The lower half of a toy car's battery box; 20,000 a year. Datum: middle of the underside, x along the car, y across, z up.
- Holds three LR6 cells (49.2 to 50.5 mm long, 14.5 mm thick) along y, at 15.1 mm pitch, alternating. Each sits between 0.3 mm contacts with tongues 7.6 mm wide, and a spring (10 mm free, 1.5 N/mm) that must press with 4.5 to 7 N.
- A reversed cell must not touch the plus contact. Plus nubs are at most 5.5 mm wide and at least 1 mm high; minus flats at least 7 mm wide.
- Plugs by hand into 7 mm sockets at (-11.5, ±25) and (18.5, ±15). The deck has a gate mark, 0.5 mm proud, at (-6.5, -10).
- Two covers, 49 x 77 mm together, close it at z = 15. The sliding one has ears at x = ±12.3 on the +y end, with slots 5.5 mm wide.
- Carries a switch board at z = 7.4, screwed from below at (±18.3, -25.5).
- A plug 6.6 x 4.6 mm enters the -y wall at x = -11.3, z = 4.5. On top it has a key 1.6 mm wide, which reaches z = 7.4.
- Two wires 0.9 mm thick lead from the end contacts to the switch board: minus from x = -19.3 at the cells' +y end, plus from x = 10.9 at their -y end.

The springs set the bay. With 56.6 mm between end faces, less two contacts, a 49.2 mm cell leaves 6.8 mm for the spring (4.8 N) and a 50.5 mm cell 5.5 mm (6.8 N).

I mould it in ABS with a 1.5 mm floor and outer walls of about 1.5 mm or more, but for about 1 mm behind the ear notches. The contacts wedge into slots 0.04 mm shallower than the strip. Beside each plus contact two shoulders stand 6.4 mm apart and 1.15 mm off the wall at their feet. At the cell's axis, after draft, they end about 0.8 mm beyond the contact's face, so a 1 mm nub reaches it and a flat minus end stops short. Plus and minus marks are sunk in the floor.

The minus wire lies pinched in a groove under the outer cell, so it can't rise into the cell's way. Four hollow studs go into the deck, and a pocket 0.6 mm deep clears its gate mark. Two nibs on the +y end hold the lid's ears. Nearly everything opens up or down; only the plug's window and the ear notches need slides.

CAD program (CadQuery, mm):

```python
"""Battery tray."""

import math
import cadquery as cq

CELL = 10
WALL = 1.5
EDGE = 0.5
DRAFT = 0.5
INSIDE_ROUND, SMALL_ROUND = 0.7, 0.5  # inside corners: half a wall, and less at ribs and where a stud's corner passes
SOCKET = 7
RIB = 1.3
PRESS = 0.04  # interference of seats
STUD_PRESS = 0.06  # the tools hold studs and sockets to 0.015 each, as block systems do
STUD, STUD_LENGTH, STUD_HOLLOW, STUD_CORNER = SOCKET + STUD_PRESS, 7, 4.4, 0.6
STUD_TIP, STUD_EASE = 2, 5
SCREW_CLEAR = 2.2
SCREW_SINK = 4.2
EAST = (1, 0, 0)
DOWN = (0, 0, -1)
UP = (0, 0, 1)
SIDES = (-1, 1)
LEAD_IN = 0.3
GATE_SINK = 0.6
STEP_COLUMN = 7
STEP_X = STEP_COLUMN * CELL
DECK_GATE, DECK_GATE_POCKET = (STEP_X + CELL, -CELL), 3.5  # the deck's gate, measured like BOX_X from the deck's front end, and the width of the pocket over it
HEADER = (7.4, 5.8, 7)
PLUG, PLUG_KEY = (6.6, 4.6, 19.4), (1.6, 0.65, 10.5)
BOX_X = 86.5
BOX_HALF_X = 24.5
BOX_HALF_Y = 38.5
TRAY_HEIGHT = 15
TRAY_DRAFT = 1
TRAY_INSET = 0.15
BAY_HALF_X, BAY_HALF_Y = 22.6, 36.6  # inside, at the floor
BAY = (-20.8, 35.8)  # faces that carry the contacts
CELL_PITCH = 15.1
BOX_STUDS = [(x - BOX_X, side * y) for x, y in ((75, 25), (105, 15)) for side in SIDES]
BOX_SCREWS, BOX_SCREW_SEAT, BOX_BOSS = ((-18.3, -25.5), (18.3, -25.5)), 6, 6.4
EAR_X, EAR_WIDTH, EAR_Z, EAR_PLAY = 12.3, 10, 12.8, 0.15  # the lid's two ears in the far end
NIB_WIDTH = 5.2
NIB_Z = 14
NIB_END = 38.1
SWITCH_BOARD_Z = 7.4
OUTLET_AT = (-11.3, -28.6, SWITCH_BOARD_Z - HEADER[1] / 2)
STRIP = 0.3
CONTACT_TONGUE = 7.6
TAG_X = 4.2
TAG_NOTCH = 3
SHOULDER, NUB_GAP, HOLDER_HALF, PLUS_HOLDER_TOP, MINUS_HOLDER_TOP = 1.15, 6.4, 5.6, 11, 5.5
POLE_MARK, POLE_MARK_DEPTH, POLE_MARK_FROM_END = (5, 1), 0.3, 10
WIRE_GROOVE = 1
GROOVE_RIB = 1.1
GROOVE_TOP = 3.8
WIRE_DUCT = (3.3, 9.5)
GROOVE_PINCHES, GROOVE_PINCH = (-14, 6, 26), 0.2


def lean(depth, angle=DRAFT):
    return abs(depth) * math.tan(math.radians(angle))


def level(x, y, z0, z1):
    return cq.Workplane(cq.Plane((x, y, z0), xDir=EAST, normal=UP if z1 > z0 else DOWN))


def pad(x0, x1, y0, y1, z0, z1, taper=DRAFT, r=0):
    """A rectangle drawn at z0 and extruded to z1; draft narrows it on the way."""
    plane = level((x0 + x1) / 2, (y0 + y1) / 2, z0, z1)
    if r:
        outline = plane.placeSketch(cq.Sketch().rect(abs(x1 - x0), abs(y1 - y0)).vertices().fillet(r))
    else:
        outline = plane.rect(abs(x1 - x0), abs(y1 - y0))
    return outline.extrude(abs(z1 - z0), taper=taper)


def rounded_pocket(x0, x1, y0, y1, mouth, floor, r=INSIDE_ROUND):
    """A drafted pocket with round inside corners."""
    return pad(x0, x1, y0, y1, mouth, floor).edges("not >Z").fillet(r)


def post(x, y, d, z0, z1, taper=DRAFT):
    """A circle drawn at z0 and extruded to z1."""
    return level(x, y, z0, z1).circle(d / 2).extrude(abs(z1 - z0), taper=taper)


def stud_shape():
    """A hollow square stud with an eased tip."""
    half, hollow = STUD / 2, STUD_HOLLOW / 2
    peg = pad(-half, half, -half, half, 0, STUD_LENGTH - STUD_TIP, r=STUD_CORNER)
    peg = peg.faces(">Z").wires().toPending().extrude(STUD_TIP, taper=STUD_EASE)
    return peg.cut(rounded_pocket(-hollow, hollow, -hollow, hollow, STUD_LENGTH, 0, SMALL_ROUND))


OUTLET_WINDOW = [(OUTLET_AT[0] - half, OUTLET_AT[0] + half, -BOX_HALF_Y, 0.3 - BAY_HALF_Y, OUTLET_AT[2] - PLUG[1] / 2 - 0.3, top)
                 for half, top in ((PLUG[0] / 2 + 0.3, OUTLET_AT[2] + PLUG[1] / 2 + 0.2), (PLUG_KEY[0], SWITCH_BOARD_Z + 0.3))]
EAR_Y = BOX_HALF_Y - WALL
EAR_NOTCHES = [(side * EAR_X - EAR_WIDTH / 2 - EAR_PLAY, side * EAR_X + EAR_WIDTH / 2 + EAR_PLAY, EAR_Y - 0.05, BOX_HALF_Y, EAR_Z - EAR_PLAY, TRAY_HEIGHT) for side in SIDES]
CELLS = ((-CELL_PITCH, -1), (0, 1), (CELL_PITCH, -1))
GROOVE_X = WIRE_GROOVE - BAY_HALF_X


def opening_up(x0, x1, y0, y1, top):
    """A room that has these sizes at the tray's floor and widens upward."""
    grow = lean(top - WALL)
    return pad(min(x0, x1) - grow, max(x0, x1) + grow, min(y0, y1) - grow, max(y0, y1) + grow, top, WALL)


def contact_holder(tray, x, face, way, top):
    """Two shoulders on an end wall, where its foot is left square, with a slot that wedges a contact's tongue."""
    tray = tray.cut(opening_up(x - CONTACT_TONGUE / 2, x + CONTACT_TONGUE / 2, face, face + way * SHOULDER, top))
    for side in SIDES:
        tray = tray.union(pad(x + side * NUB_GAP / 2, x + side * HOLDER_HALF, face - way * EDGE, face + way * SHOULDER, WALL, top))
    return tray.cut(opening_up(x - CONTACT_TONGUE / 2, x + CONTACT_TONGUE / 2, face, face + way * (STRIP - PRESS), top))


half_x, half_y = BOX_HALF_X - TRAY_INSET, BOX_HALF_Y - TRAY_INSET
tray = pad(-half_x, half_x, -half_y, half_y, TRAY_HEIGHT, 0, taper=TRAY_DRAFT, r=1).edges("<Z").fillet(EDGE)

# Switch bay and cell bay
grow = lean(TRAY_HEIGHT - WALL)
for y0, y1 in ((-BAY_HALF_Y, BAY[0] - WALL), BAY):
    tray = tray.cut(rounded_pocket(-BAY_HALF_X - grow, BAY_HALF_X + grow, y0 - grow, y1 + grow, TRAY_HEIGHT, WALL))
for side in SIDES:
    tray = tray.union(pad(side * CELL_PITCH / 2 - RIB / 2, side * CELL_PITCH / 2 + RIB / 2, BAY[0] + 6, BAY[1] - 6, WALL, 4.4, taper=0))

# Holders, tall at each plus contact so that a reversed cell can't reach it, and a sunk mark at each pole
for x, points in CELLS:
    for face, way in zip(BAY, (1, -1)):
        plus, y = way != points, face + way * POLE_MARK_FROM_END
        tray = contact_holder(tray, x, face, way, PLUS_HOLDER_TOP if plus else MINUS_HOLDER_TOP)
        for wide, long in (POLE_MARK, POLE_MARK[::-1])[:1 + plus]:
            tray = tray.cut(pad(x - wide / 2, x + wide / 2, y - long / 2, y + long / 2, WALL, WALL - POLE_MARK_DEPTH, taper=0))

# The minus wire comes down a duct, and is pinched in a groove under the outer cell as far as the switch bay; the plus wire has a notch
tray = tray.union(pad(GROOVE_X, GROOVE_X + GROOVE_RIB, BAY[0] - EDGE, BAY[1] + EDGE, WALL, GROOVE_TOP, taper=0))
tray = tray.union(pad(GROOVE_X, GROOVE_X + RIB, BAY[1] - WIRE_DUCT[0], BAY[1] + EDGE, WALL, WIRE_DUCT[1]))
for y in GROOVE_PINCHES:
    tray = tray.union(pad(GROOVE_X - GROOVE_PINCH, GROOVE_X + EDGE, y - RIB / 2, y + RIB / 2, WALL, GROOVE_TOP, taper=0))
tray = tray.cut(opening_up(-BAY_HALF_X, GROOVE_X + EDGE, BAY[0] - WALL - EDGE, BAY[0] + EDGE, TRAY_HEIGHT))
x = CELL_PITCH - TAG_X
tray = tray.cut(pad(x - TAG_NOTCH / 2, x + TAG_NOTCH / 2, BAY[0] - WALL - EDGE, BAY[0] + EDGE, TRAY_HEIGHT, PLUS_HOLDER_TOP))
for x, y in BOX_SCREWS:
    tray = (
        tray.union(post(x, y, BOX_BOSS, WALL, SWITCH_BOARD_Z))
        .union(pad(x - 2, x + 2, y, BAY[0] - WALL / 2, WALL, SWITCH_BOARD_Z))
        .cut(post(x, y, SCREW_SINK, 0, BOX_SCREW_SEAT))
        .cut(post(x, y, SCREW_CLEAR, BOX_SCREW_SEAT, SWITCH_BOARD_Z, taper=0))
    )
for opening in (*OUTLET_WINDOW, *EAR_NOTCHES):
    tray = tray.cut(pad(*opening, taper=0))

# Nibs that the lid's ears slide onto
for side in SIDES:
    nib = (
        cq.Workplane("YZ", origin=(side * EAR_X, 0, 0))
        .polyline([(EAR_Y - EDGE, NIB_Z), (NIB_END - EDGE, NIB_Z), (NIB_END, NIB_Z + LEAD_IN), (NIB_END, TRAY_HEIGHT), (EAR_Y - EDGE, TRAY_HEIGHT)])
        .close()
        .extrude(NIB_WIDTH / 2, both=True)
    )
    tray = tray.union(nib)

stud = stud_shape().rotate((0, 0, 0), EAST, 180)
for x, y in BOX_STUDS:
    tray = tray.union(stud.translate((x, y, 0)))

# Pocket over the vestige of the deck's gate
tray = tray.cut(post(DECK_GATE[0] - BOX_X, DECK_GATE[1], DECK_GATE_POCKET, 0, GATE_SINK, taper=20))

result = tray
```
